We need a door for the battery bay under a children's ball launcher. Four AA cells lie above it, 92 g together. Their contacts press lengthwise, so the door only carries their weight and knocks.

Measure z from the table, x and y from the base's centre. The opening runs from x −32.3 to 32.3 and y −36.1 to 33.4, with a bay 9.6 wide that goes on to y 43.6. The floor round it lies at z 7 to 8.8, and the cells start at z 9.15. Over the opening, a ledge at z 8.8 leaves the cells a mouth of 60.3 by 57.3 and stops the door as its screw is tightened. Two windows, 7.6 wide, at x ±22, run through the ledge and past the front edge, from z 8.6 to 11.6 and from y −30.7 to −38.6.

An M3 screw at (0, 36) runs into a brass insert. Its thread is only at the tip; the neck behind is 2.3 mm. Below the insert, a slot in the tray, 3.7 wide, from y 34.15 to 40.65 and up to z 12.6, lets the loosened screw slide along with the door. Toy rules ask that a tool is needed and that the screw stays with the door. Volume: 50,000 a year.

The screw holds only one end, so the other end hooks in. Two tabs, 7 mm wide and 1.6 thick, reach 2.3 mm past the front edge and overlap the tray's floor by 2 mm. To open the bay, the user loosens the screw and slides the door back 2.8 mm; the tabs are then clear and the door drops out. The opening is that much longer than the door.

The plate is 1.8 mm thick, flush with the floor, and leaves the cells 0.35 mm. A narrow ear carries the screw beyond the cells.

The screw's hole is 2.5 mm: smaller than the M3 thread, larger than the 2.3 mm neck. The thread is driven through once, and after that the screw turns freely but can't fall out.

Three ribs, 0.6 mm high, give the thumb a grip. It's a flat ABS moulding that opens straight, with no slides.

CAD program (FreeCAD, mm):

```python
"""Battery door."""

import math
import FreeCAD as App
import Part
from FreeCAD import Vector

WALL = 1.8
FLOOR_Z = 7
DOOR_X = 32
DOOR_FRONT = -35.8
DOOR_BACK = 30.3
DOOR_SCREW, DOOR_EAR_W = (0, 36), 9
DOOR_TAB_X = 22
DOOR_TAB_W = 7
DOOR_TAB_L = 2.3
DOOR_TAB_T = 1.6
GRIP_RIBS, GRIP_W, GRIP_T, GRIP_H = (16, 19, 22), 18, 1.2, 0.6
CAPTIVE_HOLE = 2.5


def tan(degrees):
    return math.tan(math.radians(degrees))


def oblong(x0, x1, y0, y1, corner, z):
    return rounded([(x0, y0, corner), (x1, y0, corner), (x1, y1, corner), (x0, y1, corner)], z)


def block(x0, x1, y0, y1, root, tip, draft, corner):
    """An oblong raised along z: true to size at its root, narrowing toward its tip."""
    inset = abs(tip - root) * tan(draft)
    return Part.makeLoft([
        oblong(x0, x1, y0, y1, corner, root),
        oblong(x0 + inset, x1 - inset, y0 + inset, y1 - inset, corner - inset, tip),
    ], True, True)


def rounded(corners, z):
    """A polygon of (x, y, corner radius), anticlockwise."""
    points = [Vector(x, y, z) for x, y, r in corners]
    arcs = []
    for i, p in enumerate(points):
        r = corners[i][2]
        u = (points[i - 1] - p).normalize()
        v = (points[(i + 1) % len(points)] - p).normalize()
        half = u.getAngle(v) / 2
        setback = r / math.tan(half)
        middle = (u + v).normalize() * (r / math.sin(half) - r)
        arcs.append((p + u * setback, p + middle, p + v * setback))
    edges = []
    for i, (start, middle, end) in enumerate(arcs):
        edges.append(Part.Arc(start, middle, end).toShape())
        edges.append(Part.LineSegment(end, arcs[(i + 1) % len(arcs)][0]).toShape())
    return Part.Wire(edges)


def door_outline(z):
    x, ear, back = DOOR_X, DOOR_EAR_W / 2, DOOR_BACK
    tip, front, r = DOOR_SCREW[1] + ear, DOOR_FRONT, 1.5
    return rounded([(-x, front, r), (x, front, r), (x, back, r), (ear, back, 1), (ear, tip, 3), (-ear, tip, 3), (-ear, back, 1), (-x, back, r)], z)


top = FLOOR_Z + WALL
door = Part.Face(door_outline(FLOOR_Z)).extrude(Vector(0, 0, WALL))
for x in (-DOOR_TAB_X, DOOR_TAB_X):
    door = door.fuse(block(x - DOOR_TAB_W / 2, x + DOOR_TAB_W / 2, DOOR_FRONT - DOOR_TAB_L, DOOR_FRONT + 2, top, top + DOOR_TAB_T, 3, 0.6))
for y in GRIP_RIBS:  # thumb grip
    door = door.fuse(block(-GRIP_W / 2, GRIP_W / 2, y - GRIP_T / 2, y + GRIP_T / 2, FLOOR_Z, FLOOR_Z - GRIP_H, 10, 0.5))
door = door.cut(Part.makeCylinder(CAPTIVE_HOLE / 2, WALL, Vector(*DOOR_SCREW, FLOOR_Z)))

result = door.removeSplitter()
Part.show(result)
```
